Cover the lower front of a floor scrubber, between its rubber bumper and a safety scanner. Datum (mm): x rearward from the front reference, y from the centreline, z from the floor.
- The bumper's top is at z = 62.
- The scanner at (46, 0) looks out all round the front; its window starts at z = 300 there. The view must stay free above z = 306 at the rear.
- Scanner leg, steering head and cables rise through the top within x = 76 to 250, y = ±135.
- Behind, at x = 291, skirts go on at y = ±287, with their lower edge at z = 220.
- Inside the flanks, from x = 150 rearward, stand the chassis' side rails: outer faces at y = ±277, z = 224 to 280. The side sensors' stems reach through them.
- Fixing: M5 threads in posts with front faces at x = 12, at y = ±160, z = 90 and 255.
- Eight sensors and lamps in 16 mm holes: (8, ±110, 236), (60, ±256, 238), the sides at (197, 242), and (45, ±242, 169).
- Trolley knocks, wet cleaning. It comes off forwards.
- Quantity: 500 a year.

A large, thin shell at 500 a year suits thermoforming: one tool side, ABS with 4 mm of wall, and a router for the openings. The sheet must start at 8 mm: two covers formed foot to foot, with 100 mm to spare all round, stretch 0.53 m² of sheet to about 1.04 m², and 4 mm sheet would leave only 2 mm on average. ABS takes knocks, and it needs no paint to stand cleaning water.

The sheet draws forward off its tool, so sides and top have 2 degrees of draft. This also helps the scanner: the top falls from z = 304 at the rear to about 296 under its window.

The front wall lies at x = 8, so its 4 mm rest directly on the posts. The plan has corner radii of 30 and 35 mm, where the sheet would otherwise thin. The lower edge is at z = 63, just over the bumper. Behind x = 208 it sweeps up in an arch and meets the skirts' edge at z = 220.

An opening 370 mm wide, from x = 74 to the rear rim, lets the cover slide off forwards past the steering head and the scanner's leg. The two side sensors are pulled out first, as their stems stand in the rails.

The model, in build123d:

```python
"""Front cover."""

import math
from build123d import *

SIDES = (-1, 1)
X, Y, Z = Vector(1, 0, 0), Vector(0, 1, 0), Vector(0, 0, 1)
CLEAR = {3: 3.4, 4: 4.5, 5: 5.5, 6: 6.6, 8: 9, 10: 11}  # ISO 273 clearance holes


def rounded(corners, inset=0):
    """A face through corners (u, v) or (u, v, radius), its outline moved inward by inset."""
    points = [Vector(c[0], c[1]) for c in corners]
    hand = math.copysign(1, sum(a.cross(b).Z for a, b in zip(points, points[1:] + points[:1])))
    turns = []
    for k, point in enumerate(points):
        before, after = (point - points[k - 1]).normalized(), (points[(k + 1) % len(points)] - point).normalized()
        angle = math.atan2(before.cross(after).Z, before.dot(after))
        point += Z.cross(before + after).normalized() * (hand * inset / math.cos(angle / 2))
        radius = corners[k][2] - math.copysign(1, angle * hand) * inset if len(corners[k]) > 2 and corners[k][2] else 0
        if radius > 0:
            leg = radius * math.tan(abs(angle) / 2)
            turns.append([point - before * leg, point + (after - before).normalized() * (radius / math.cos(angle / 2) - radius), point + after * leg])
        else:
            turns.append([point])
    edges = []
    for turn, following in zip(turns, turns[1:] + turns[:1]):
        if len(turn) == 3:
            edges.append(Edge.make_three_point_arc(*turn))
        if (following[0] - turn[-1]).length > 1e-6:
            edges.append(Edge.make_line(turn[-1], following[0]))
    return Face(Wire(edges))


def oblong(u0, u1, v0, v1, radius=0):
    return [(u0, v0, radius), (u1, v0, radius), (u1, v1, radius), (u0, v1, radius)]


def both_sides(half):
    """The corners of a plan that is the same left and right."""
    return [(c[0], -c[1], *c[2:]) for c in half] + [c for c in half[::-1] if c[1]]


def side_plane(y):
    """Sketch plane with u = x and v = z; its normal is -y."""
    return Plane.XZ.offset(-y)


def level(z):
    return Plane.XY.offset(z)


def facing(origin, way, across=None):
    """A place whose z axis points the given way."""
    way = Vector(way).normalized()
    across = Vector(across) if across else (X if abs(way.Y) > 0.5 or abs(way.Z) > 0.999 else Y)
    return Plane(origin, (across - way * across.dot(way)).normalized(), way).location


def slope(degrees):
    """A direction in the side view, from rearward (0) over upward (90) to forward (180)."""
    return Vector(math.cos(math.radians(degrees)), 0, math.sin(math.radians(degrees)))


def on_plan(start, end, along, z, side):
    """A place on a stretch of a half plan that runs from front to rear: z points out of the face, x along it."""
    a, b = Vector(start[0], side * start[1], z), Vector(end[0], side * end[1], z)
    run = (b - a).normalized()
    return facing(a + run * along, Z.cross(run) * side, run)


def holes(places, diameter, depth=12):
    with Locations(*places):
        Cylinder(diameter / 2, 2 * depth, mode=Mode.SUBTRACT)


def slab(corners, z0, z1, mode=Mode.ADD):
    extrude(level(z0) * rounded(corners), z1 - z0, dir=Z, mode=mode)


def across(face, y0, y1, mode=Mode.ADD):
    """A side view (x, z) carried from y0 to y1."""
    extrude(side_plane(y0) * face, y1 - y0, dir=Y, mode=mode)


FLOOR_Z = 280  # top of the chassis, where the body stands
HALF = 288  # half the width at that height
FLANK_LEAN = 1  # degrees by which the body's flanks lean in toward the top; this cover's are upright
SEAM_X = 290  # the body's front face


def half_at(z):
    return HALF - (z - FLOOR_Z) * math.tan(math.radians(FLANK_LEAN))


COVER_WALL, COVER_DRAFT = 4, 2


def on_cover(x, z, side, lean=FLANK_LEAN):
    """A place on the cover's drafted flank; lean = 0 keeps the flank upright."""
    draft = math.tan(math.radians(COVER_DRAFT))
    return facing((x, side * ((half_at(z) if lean else HALF) - (SEAM_X - x) * draft), z), (-draft, side, math.tan(math.radians(lean))), X)


COVER_PLAN = [(8, 208, 30), (88, on_cover(88, 0, 1, 0).position.Y, 35), (360, on_cover(360, 0, 1, 0).position.Y)]
COVER_FOOT, COVER_TOP, COVER_REAR = 63, 304, 288
COVER_ARCH = [(208, 30), (217, 122, 100), (250, 218, 40), (320, 221), (320, 30)]
COVER_THROAT = oblong(74, 330, -185, 185, 20)
POST_Y = 160
COVER_SCREWS = [facing((COVER_PLAN[0][0], side * POST_Y, z), -X) for z in (90, 255) for side in SIDES]
STEM_HOLE = 16  # sensors and lamps sit in rubber collars
FRONT_SONARS = [place for side in SIDES for place in (facing((COVER_PLAN[0][0], side * 110, 236), -X), on_plan(*COVER_PLAN[:2], 71, 238, side), on_cover(197, 242, side, 0))]
FRONT_LAMPS = [on_plan(*COVER_PLAN[:2], 50, 169, side) for side in SIDES]


def cover_form(inset):
    with BuildPart() as cover:
        extrude(level(COVER_FOOT - 25) * rounded(both_sides(COVER_PLAN), inset), 400, dir=Z)
        split(bisect_by=Plane((COVER_REAR, 0, COVER_TOP), z_dir=slope(90 + COVER_DRAFT)).offset(-inset), keep=Keep.BOTTOM)
        fillet([e for e in cover.faces().sort_by(Axis.Z)[-1].edges() if (e @ 0.5).X < COVER_PLAN[-1][0] - 1], 10 - inset)
    return cover.part


COVER_HOLES = [(COVER_SCREWS, CLEAR[5]), (FRONT_SONARS + FRONT_LAMPS, STEM_HOLE)]

with BuildPart() as cover:
    add(cover_form(0))
    slab(oblong(0, COVER_REAR, -400, 400), COVER_FOOT, 400, Mode.INTERSECT)
    add(cover_form(COVER_WALL), mode=Mode.SUBTRACT)
    across(rounded(COVER_ARCH), -400, 400, Mode.SUBTRACT)
    slab(COVER_THROAT, FLOOR_Z, 400, Mode.SUBTRACT)
    for places, diameter in COVER_HOLES:
        holes(places, diameter, 7)

result = cover.part
```
